At 36,500 rpm, clockwise seen from the inlet, this part of a vacuum pump must catch nitrogen and drive it out against 200 Pa. Heights count from the shaft's shoulder, which has a 20.024 mm spigot 33.5 mm high and six M5 threads on a 33 mm circle; a fixed 96 mm column, its top edge chamfered 6 mm, stands up to −18 mm, bearing screws within 69 mm reach −11.8 mm, and the screws on the column's 140 mm foot reach −126 mm. Eight fixed vane rows stand in a 214 mm bore, 10 mm high from 22.5 mm, 7 mm from 1.5 mm, and six of 5 mm from −14 mm down in 13.5 mm steps, with inner diameters of 70.4, 92.4 and 122.4 mm; a grooved 157.6 mm bore follows from −84 to −166 mm, a screen frame lies at 53.5 mm, the gas contains chlorine and fluorine, and 600 are built yearly.

Speed governs the material. The skirt's hoop stress is 2,810 × (0.075 × 3,822)² = 231 MPa, which 7075-T6 carries at about half its yield.

It is turned as a bell over the column, milled on five axes and nickel-plated against the gas.

- **Blades.** Eight rows, 212 mm across, run 1.5 mm from the fixed vanes. The top row has 15 blades at 50° falling to 28° at the tip, open enough to catch gas; the lowest have 37 at 26 to 16°, for compression. They thin toward the tip to relieve the root, which has 2.5 mm radii, measured level. The lowest blades stand only 2π × 61/37 × sin 26° − 1.4 = 3.1 mm apart there, so their passages need a cutter of 3 mm at most, reaching 45 mm deep.
- **Skirt.** It is 156 mm outside and 6 mm thick. At speed it grows 231/71,700 × 78 = 0.25 mm, out of a gap of 0.8 mm.
- **Bell.** Its 100 mm bore clears the column by 2 mm, and the 10 mm radius above it clears the column's chamfered edge by 1 mm.
- **Hub.** The 20 mm bore is shrunk on, 0.024 mm tight. Three M5 threads take a puller.

The model, in CadQuery:

```python
"""Rotor."""

from math import cos, radians, sin
import cadquery as cq

PITCH = {3: 0.5, 4: 0.7, 5: 0.8, 6: 1, 8: 1.25, 10: 1.5}
CLEAR = {3: 3.4, 4: 4.5, 5: 5.5, 6: 6.6, 8: 9, 10: 11}
EDGE = 0.5


class Bolts:
    def __init__(self, m, r, n, start):
        self.m, self.r, self.n, self.start = m, r, n, start


class Stator:
    def __init__(self, height, neck, vanes, angle, t):
        self.height, self.neck, self.vanes, self.angle, self.t = height, neck, vanes, angle, t


class Row:
    def __init__(self, stator, height, root, blades, root_angle, tip_angle, root_t):
        self.stator, self.height, self.root, self.blades = stator, height, root, blades
        self.root_angle, self.tip_angle, self.root_t = root_angle, tip_angle, root_t


PAD_H = 15
LEG_H = 33
PLATE_T = 11
PLATE_Z = PAD_H + LEG_H
BASE_Z = PLATE_Z + PLATE_T
BASE_H = 144
CASE_Z = BASE_Z + BASE_H + 1  # the pump's case stands 1 mm above its base
TIP_R = 106
TIP_T = 0.7
ROOT_FILLET = 2.5
ROW_GAP = 1.5
UPPER, MIDDLE, LOWER = Stator(10, 34, 28, 35, 1), Stator(7, 45, 32, 24, 1), Stator(5, 60, 40, 20, 0.6)
ROWS = [Row(UPPER, 15, 35, 15, 50, 28, 2), Row(MIDDLE, 11, 46, 19, 44, 26, 1.7), Row(LOWER, 7.5, 61, 27, 28, 20, 1.4),
        *[Row(LOWER, 5.5, 61, 37, 26, 16, 1.4)] * 5]
DRAG_Z = CASE_Z - 4
DRAG_FLANGE_T = 14.5
DRAG_TOP = 12
DRAG_L = 82
SKIRT_R = 78
SKIRT_T = 6
BELL_R = 50
WEB_T = 34
RECESS_R = 26
STAGE_H = [row.height + row.stator.height + 2 * ROW_GAP for row in ROWS]
STATOR_Z = [DRAG_Z + DRAG_FLANGE_T + sum(STAGE_H[i + 1:]) for i in range(len(ROWS))]
ROTOR_Z = CASE_Z + 92
ROTOR_BOLTS = Bolts(5, 16.5, 6, 0)
PULLER_HOLES = Bolts(5, 19, 3, 30)
ROW_Z = [z + row.stator.height + ROW_GAP - ROTOR_Z for z, row in zip(STATOR_Z, ROWS)]
SPIGOT_R = 10


def section(*corners):
    """Half section of a turned piece; a corner is (r, z), (r, z, chamfer) or (r, z, 0, radius)."""
    sketch = cq.Sketch().face(cq.Wire.makePolygon([cq.Vector(*corner[:2]) for corner in corners], close=True))
    for r, z, *size in corners:
        if size:
            sketch.reset().vertices(cq.selectors.NearestToPointSelector((r, z, 0)))
            if size[0]:
                sketch.chamfer(size[0])
            else:
                sketch.fillet(size[-1])
    return sketch.reset()


PULLER_THREAD = 12


def flank(row, z, hand, turn):
    """Root and tip points of one side of a blade, at height z from its middle."""
    points = []
    for x, angle, t in (row.root, row.root_angle, row.root_t), (TIP_R + 0.5, row.tip_angle, TIP_T):
        y = (hand * t / 2 - z * cos(radians(angle))) / sin(radians(angle))
        c, s = cos(radians(turn)), sin(radians(turn))
        points.append(cq.Vector(x * c - y * s, x * s + y * c, 0))
    return points


def passage(row):
    """What is milled out between two twisted, tapered blades; their upper edges lead, clockwise seen from the inlet."""
    pitch = 360 / row.blades
    sketches = []
    for z in -row.height / 2 - 0.2, row.height / 2 + 0.2:
        near, far = flank(row, z, 1, 0), flank(row, z, -1, pitch)
        outline = cq.Wire.makePolygon([*near, (near[1] + far[1]) * 0.55, *reversed(far)], close=True)
        roots = (cq.selectors.NearestToPointSelector(near[0].toTuple())
                 + cq.selectors.NearestToPointSelector(far[0].toTuple()))
        sketch = cq.Sketch().face(outline).vertices(roots).fillet(ROOT_FILLET).reset()
        sketches.append(sketch.moved(cq.Location(cq.Vector(0, 0, row.height / 2 + z))))
    return cq.Workplane("XY").placeSketch(*sketches).loft(ruled=True)


def rotor_section():
    """The bell, with the discs that the blades are cut from."""
    hem, shoulder = DRAG_Z + DRAG_TOP - DRAG_L - ROTOR_Z, ROW_Z[-1] - LOWER.height - 2 * ROW_GAP
    outside = [(RECESS_R, ROW_Z[0] + ROWS[0].height, 1)]
    for row, z in zip(ROWS, ROW_Z):
        outside += [(TIP_R, z + row.height), (TIP_R, z), (row.stator.neck, z), (row.stator.neck, z - row.stator.height - 2 * ROW_GAP)]
    return section(
        *outside, (SKIRT_R, shoulder), (SKIRT_R, hem, EDGE), (SKIRT_R - SKIRT_T, hem, EDGE), (SKIRT_R - SKIRT_T, shoulder - 30, 0, 20),
        (BELL_R, shoulder, 0, 20), (BELL_R, -24, 0, 10), (BELL_R - 24, 0, 0, 5), (SPIGOT_R, 0), (SPIGOT_R, WEB_T),
        (RECESS_R, WEB_T, 0, 3))


rotor = (
    cq.Workplane("XZ")
    .placeSketch(rotor_section())
    .revolve(360, (0, 0, 0), (0, 1, 0))
    .copyWorkplane(cq.Workplane("XY", origin=(0, 0, WEB_T)))
    .polarArray(ROTOR_BOLTS.r, ROTOR_BOLTS.start, 360, ROTOR_BOLTS.n)
    .hole(CLEAR[ROTOR_BOLTS.m], WEB_T)
    # Blind threads, drilled two pitches deeper.
    .polarArray(PULLER_HOLES.r, PULLER_HOLES.start, 360, PULLER_HOLES.n)
    .hole(PULLER_HOLES.m, PULLER_THREAD)
    .polarArray(PULLER_HOLES.r, PULLER_HOLES.start, 360, PULLER_HOLES.n)
    .hole(PULLER_HOLES.m - PITCH[PULLER_HOLES.m], PULLER_THREAD + 2 * PITCH[PULLER_HOLES.m])
)

for row, z in zip(ROWS, ROW_Z):
    piece = passage(row).val()
    rotor = rotor.cut(
        cq.Workplane("XY", origin=(0, 0, z))
        .polarArray(0, 0, 360, row.blades)
        .eachpoint(lambda place: piece.moved(place), True)
    )

result = rotor
```
